A satellite rides on a mount whose shell, the part wanted here, carries launch loads from a collar down to a flange on the ship: 7.0 kN sideways, acting 248 mm above the datum, and 3.9 kN along the axis. The datum is the top face of a round deck of 102.7 mm radius, with a 3 mm chamfer round its top edge and eight 18 mm rim scallops, inside the shell; a bolt pulls this deck up with 40 kN, through the shell, against a rib in the collar that starts at 96 mm radius, and fittings on the deck out to 84 mm radius must pass upwards. The collar's bore has 105 mm radius and reaches 37 mm below the datum, with sixteen M5 screws and studs evenly spaced 9 mm below it, while the flange's bore has 140 mm radius and runs from 240 to 281 mm below; one shell is needed a year, for -20 to 50 °C.

The two bores differ by 35 mm in radius, so the shell is a cone with a short straight neck and skirt that fit them with 0.15 mm of play all round. I spin it from 2 mm 5052 over one mandrel. That gives the inward lip in the same piece, with no seam.

Where the neck ends the moment is about 2.1 kN m, and 2.1 x 10⁶ / (π x 104² x 2) = 31 MPa. The lip is squeezed flat between deck and rib. The deck's top face reaches 99.7 mm radius, so the lip's inside corner is 3 mm and starts at 99.85 mm; a 4 mm corner would start at 98.85 mm and stand 0.09 mm in the way of the deck's edge. The 40 kN on the ring from 96 to 99.7 mm radius, less the scallops, is 22 MPa. Its opening of 88 mm radius lets the deck's fittings through.

The flange joint decides the number of rivets. Forty of 5 mm carry at most 1.4 kN each, or about 140 MPa of bearing in the sheet. Their holes are drilled together with the flange, so all of them share the load. The neck is bonded as well as screwed.

CAD program (OpenSCAD, mm):

```openscad
/*
Cone, drawn as it is spun, upside down: z = 0 is the datum, on the inside of the lip, and z grows toward the flange.

Constants that end in _Z are heights above the flange's underside, which lies 289 below the datum.
*/

$fn = 240;

CLEAR_M5 = 5.5;
FLANGE_T = 8;
FLANGE_RING_R = 140;
STRUTS = 8;
STRUT_ANGLES = [for (k = [0 : STRUTS - 1]) 360 / STRUTS * k];
BETWEEN_ANGLES = [for (a = STRUT_ANGLES) a + 180 / STRUTS];
COLLAR_BORE_R = 105;
COLLAR_SCREW_Z = 280;
CONE_T = 2;
CONE_CORNER = 3;  // the corner clears the deck's 3 mm chamfer, so the lip lies flat on the deck
CONE_HOLE_R = 88;
CONE_PLAY = 0.15;  // the cone is spun first; collar, spring deck and flange are finished to its measured diameters
CONE_NECK_Z = 240;  // the neck is bonded into the collar, where the launch shears it with 1.7 MPa
CONE_SKIRT_Z = 53;
RIVETS = 40;
RIVET_HOLE = 5.1;
RIVET_Z = 39;
RIVET_ANGLES = [for (k = [0 : RIVETS - 1]) 360 / RIVETS * k];
CONE_NECK_R = COLLAR_BORE_R - CONE_PLAY - CONE_T;
CONE_SKIRT_R = FLANGE_RING_R - CONE_PLAY - CONE_T;
SPRING_DECK_SCREW = 9;
SPRING_DECK_TOP = COLLAR_SCREW_Z + SPRING_DECK_SCREW;

CONE_L = SPRING_DECK_TOP - FLANGE_T;

lip = [CONE_NECK_R, 0];
neck = [CONE_NECK_R, SPRING_DECK_TOP - CONE_NECK_Z];
skirt = [CONE_SKIRT_R, SPRING_DECK_TOP - CONE_SKIRT_Z];
rim = [CONE_SKIRT_R, CONE_L];
knee = CONE_T * tan(atan2(skirt[0] - neck[0], skirt[1] - neck[1]) / 2);

// The lip's rounded corner; inside and outside share one centre.
function corner(r) = [
    for (a = [-90 : 9 : 0])
        lip + [-CONE_CORNER, CONE_CORNER] + r * [cos(a), sin(a)]
];

function reversed(points) = [for (i = [len(points) - 1 : -1 : 0]) points[i]];

inside = concat([[CONE_HOLE_R, 0]], corner(CONE_CORNER), [neck, skirt, rim]);
outside = concat(
    [[CONE_HOLE_R, -CONE_T]],
    corner(CONE_CORNER + CONE_T),
    [neck + [CONE_T, -knee], skirt + [CONE_T, -knee], rim + [CONE_T, 0]]
);

// Radial holes, drilled inward from radius r through the sheet.
module drill_holes(d, r, z, angles) {
    for (a = angles)
        rotate([0, 0, a])
            translate([r + 1, 0, z])
                rotate([0, -90, 0])
                    cylinder(h = CONE_T + 1.5, d = d, $fn = 48);
}

difference() {
    rotate_extrude()
        polygon(concat(outside, reversed(inside)));

    // collar screws
    drill_holes(CLEAR_M5, CONE_NECK_R + CONE_T, SPRING_DECK_SCREW, concat(STRUT_ANGLES, BETWEEN_ANGLES));

    // rivets
    drill_holes(RIVET_HOLE, CONE_SKIRT_R + CONE_T, SPRING_DECK_TOP - RIVET_Z, RIVET_ANGLES);
}
```
